Could you size the runner that a drone stands on? There is one on each side. Datum: its middle, along its length.

Two leg joints clamp round it, 146 mm each side of the middle. They are made for a 14 mm round section, and each puts an M3 bolt through it, level and square to its length. A rubber cap, 22 mm across, pushes over each end and adds 5 mm; the caps are what touches the ground first. The aircraft should stand on at least 550 mm fore and aft so that it doesn't tip, and must fit a 700 mm case.

If it lands hard while sliding forward, a joint can put 38 N m into the runner, bending it up and down. It mustn't stay bent. Wet ground, 400 a year.

The joints fix the outside at 14 mm, so wall, alloy and length are what I can choose. A wall of 1.5 mm gives a section of 167 mm³. If one side of a joint takes all 38 N m, the stress is 228 MPa, less than half the yield of 7075-T6. That leaves something for a nose-down landing, where an end touches first and bends a long way before the joints reach the ground.

I make it 600 mm long. With its caps it is 610, which gives the standing length and still fits the case.

It is straight tube, so it is sawn, drilled and anodised. The two 3.4 mm holes lie level, 146 mm each side of the middle. There they sit at mid-height of the tube, where up-and-down bending hardly stresses the metal, and cost almost no strength. Both ends are alike, so it fits either way round.

CAD program (CadQuery, mm):

```python
"""Skid. z runs along it from one end, so its middle is at z = 300; x lies level, across it."""

import cadquery as cq

CLEAR = {3: 3.4, 4: 4.5}  # clearance holes
LEG_Y = 146
SKID_D = 14
SKID_WALL = 1.5
SKID_L = 600


def sleeve(d, bore, height, z=0):
    """A plain ring or tube."""
    return (
        cq.Workplane("XY")
        .workplane(offset=z)
        .circle(d / 2)
        .circle(bore / 2)
        .extrude(height)
    )


holes = (
    cq.Workplane("YZ")
    .pushPoints([(0, SKID_L / 2 + side * LEG_Y) for side in (-1, 1)])
    .circle(CLEAR[3] / 2)
    .extrude(SKID_D, both=True)
)

skid = sleeve(SKID_D, SKID_D - 2 * SKID_WALL, SKID_L).cut(holes)

result = skid
```
